This is the main fin block of a 500 W air cooler and gives off about 450 W. The origin is the stack's centre, y is the air's direction, and heights are from the processor's lid. It fills 44.7 to 153 mm.

- Twelve 6 mm pipe legs, soldered: (±39.5, ±16.25), (-50, -9.75), (-50, 3.25), (-29, -3.25), (-29, 9.75), (29, -9.75), (29, 3.25), (50, -3.25), (50, 9.75).
- Solder paste comes from a needle through 2 mm holes above, 5.1 mm from each leg's centre at 120° from +x.
- Fans front and rear bear on y = ±31 through corner pads that reach |x| = 64. Together they push 22 l/s through this block at about 13 Pa.
- Each fan is held by 1 mm wires that pull toward it with 5 N, at |x| = 66 to 70 and |y| = 18.5.
- A 6 mm driver passes at (45, ±23).

20,000 a year.

The fans' 13 Pa sets the spacing. Fins of 0.4 mm at 1.9 mm pitch leave 1.5 mm gaps, which cost about 11 Pa at 22 l/s, before what the legs and collars add. The height takes 57 of them, with about 0.8 m² of surface.

They are aluminium 1050, for low mass and easy drawing, stamped in a progressive die and nickel plated so that solder wets. Folded flanges and collars reach the next fin and set the pitch. They alone would leave the stack loose until it is soldered, so zipper locks in the flanges, at y = 0 and ±10.5, hook each fin to the next. Each is a tongue 1.4 mm wide that rises through a notch in the next fin's edge and is folded 0.4 mm over that fin, through a window in its flange. The uppermost tongues stay straight until the top fin is on; then they are folded over it at the notches in its edge, and reach 153.8 mm.

Each leg's hole is a keyhole: 6.15 mm round, with a channel 4.4 mm wide toward the needle. Paste then reaches every fin after the stack is on. The collar still holds about three quarters of the leg's circumference.

The corners stand out to y = ±31 as lands for the pads, while the edge between them is toothed and set back. Near each corner a groove runs behind a ridge. Its wall leans 0.7 mm, so the wire's pull draws it deeper. Two notches at one end clear the driver by 0.5 mm.

The part in build123d (millimetres):

```python
"""Wide fin stack. z = 0 is the underside of its lowest fin, 44.7 mm above the processor's lid."""

from math import cos, radians, sin
from build123d import *

PIPE_D = 6
PIPE_SPAN = 79
PIPE_PITCH = 6.5
PIPE_SHIFT = 10.5
FIN_HOLE = PIPE_D + 0.15
PIPES = [(PIPE_SHIFT * side, PIPE_PITCH * (i - 2.5), turn)  # x, y, turned end for end
         for i, (side, turn) in enumerate([(0, 0), (-1, 0), (1, 180), (-1, 0), (1, 180), (0, 180)])]
LEGS = [(x + side * PIPE_SPAN / 2, y) for x, y, _ in PIPES for side in (-1, 1)]
FIN_T = 0.4
FIN_PITCH = 1.9
WIDE_FINS = 57
FIN_X, FIN_Y, LAND_X = 70, 31, 57.5  # the fans bear on the lands at the corners
SIDE_X = 68
SIDE_Y = 14.5
RIDGE_X, GROOVE_X, GROOVE_Y, GROOVE_W, GROOVE_HOOK = 69.5, 66, 19, 2.5, 0.7  # the clips' grooves
TOOTH_Y = 27
TOOTH_H = 1.5
TOOTH_PITCH = 5.3
WIDE_TEETH = 10
LOCK_Y = 10.5
LOCK_GAP = 1.8  # width of the window in the flange at each zipper lock
LOCK_DEPTH = 0.5  # the window's notch in the fin's edge
LOCK_ROOF = 1.4  # above this the flange closes again and carries the tongue
TONGUE_W, TONGUE_L = 1.4, 0.9
LOCKS = [Rot(Z=turn) * Pos(SIDE_X, y) for turn in (0, 180) for y in (-LOCK_Y, 0, LOCK_Y)]
INWARD = (Align.MAX, Align.CENTER, Align.MIN)
PILOT_D, PILOTS = 4, [(22, 18), (-22, -18)]
PASTE_D, PASTE_R, PASTE_ANGLE = 2, 5.1, 120  # a needle lays solder paste along each leg down this channel
PASTE_W = 4.4  # the channel is wide enough for its collar to be drawn
DRIVER_X, DRIVER_Y, DRIVER_W, DRIVER_R = 45, 23, 7, 4  # notches for a driver on the close pair of sTR5/SP6 screws (90 x 46)


def polar(r, angle, z=0):
    return Vector(r * cos(radians(angle)), r * sin(radians(angle)), z)


def rounded_outline(corners):
    """A face through corners (x, y) or (x, y, radius)."""
    with BuildSketch() as outline:
        Polygon(*[c[:2] for c in corners], align=None)
        for x, y, r in (c for c in corners if len(c) == 3):
            fillet(outline.vertices().sort_by_distance((x, y, 0))[0], r)
    return outline.sketch


def fin_outline(side, teeth):
    """A fin's corners all round, from those of one quarter's side and the number of its teeth; the +x end has the driver's notches."""
    quarter = side + [(i * TOOTH_PITCH / 2, TOOTH_Y + TOOTH_H * (i % 2)) for i in range(2 * teeth, -1, -1)]
    outer, inner, floor = DRIVER_X + DRIVER_W / 2, DRIVER_X - DRIVER_W / 2, DRIVER_Y - DRIVER_W / 2
    notched = [c for c in quarter if c[0] > outer] + [(outer, floor, DRIVER_R), (inner, floor, DRIVER_R)] + [c for c in quarter if c[0] < inner]
    half = notched + [(-x, *rest) for x, *rest in reversed(quarter[:-1])]
    return list(dict.fromkeys(half + [(x, -y, *r) for x, y, *r in reversed(half)]))


def fin_flanges(x, y):
    """Four flanges on each side, each from one point to another."""
    spans = [(LOCK_GAP / 2, LOCK_Y - LOCK_GAP / 2), (LOCK_Y + LOCK_GAP / 2, y)]
    return [((sx * x, sy * a), (sx * x, sy * b)) for sx in (-1, 1) for sy in (-1, 1) for a, b in spans]


WIDE_SIDE = [(SIDE_X, SIDE_Y), (GROOVE_X, GROOVE_Y - GROOVE_W), (GROOVE_X, GROOVE_Y + GROOVE_HOOK, 0.5), (RIDGE_X, GROOVE_Y, 0.5),
             (FIN_X, FIN_Y, 1), (LAND_X, FIN_Y)]
WIDE_OUTLINE, WIDE_FLANGES = fin_outline(WIDE_SIDE, WIDE_TEETH), fin_flanges(SIDE_X, SIDE_Y)


def keyhole(wall=0):
    """A leg's hole with the channel for solder paste; with a wall, the outside of its collar."""
    length = PASTE_R + (PASTE_D - PASTE_W) / 2
    with BuildSketch() as hole:
        Circle(FIN_HOLE / 2 + wall)
        with Locations(polar(length / 2, PASTE_ANGLE)):
            SlotCenterToCenter(length, PASTE_W + 2 * wall, rotation=PASTE_ANGLE)
    return hole.sketch


def fin_plate(outline, leg_hole):
    with BuildSketch() as plate:
        add(rounded_outline(outline))
        with Locations(LEGS):
            add(leg_hole, mode=Mode.SUBTRACT)
        with Locations(PILOTS):
            Circle(PILOT_D / 2, mode=Mode.SUBTRACT)
    return plate.sketch


outline = WIDE_OUTLINE
flanges = WIDE_FLANGES
count = WIDE_FINS

with BuildPart() as tongue:  # from the window's roof up through the next fin's notch, and folded in over that fin
    with Locations((0, 0, LOCK_ROOF)):
        Box(FIN_T, LOCK_GAP, FIN_PITCH - LOCK_ROOF, align=INWARD)
    with Locations((0, 0, FIN_PITCH)):
        Box(FIN_T, TONGUE_W, 2 * FIN_T, align=INWARD)
    with Locations((0, 0, FIN_PITCH + FIN_T)):
        Box(TONGUE_L, TONGUE_W, FIN_T, align=INWARD)

# a collar thins as it is drawn; here it keeps the sheet's thickness
with BuildPart() as fin:
    extrude(fin_plate(outline, keyhole()), FIN_T, dir=(0, 0, 1))
    with BuildSketch():
        with Locations(LEGS):
            add(keyhole(FIN_T) - keyhole())
        for (x, a), (_, b) in flanges:
            with Locations((x - FIN_T / 2 * x / abs(x), (a + b) / 2)):
                Rectangle(FIN_T, abs(b - a))
    extrude(amount=FIN_PITCH)
    with Locations(*LOCKS):
        Box(LOCK_DEPTH, LOCK_GAP, FIN_T, align=INWARD, mode=Mode.SUBTRACT)
        add(tongue.part)
first, *others = [Pos(Z=i * FIN_PITCH) * fin.solid() for i in range(count)]

result = first.fuse(*others, glue=True)
```
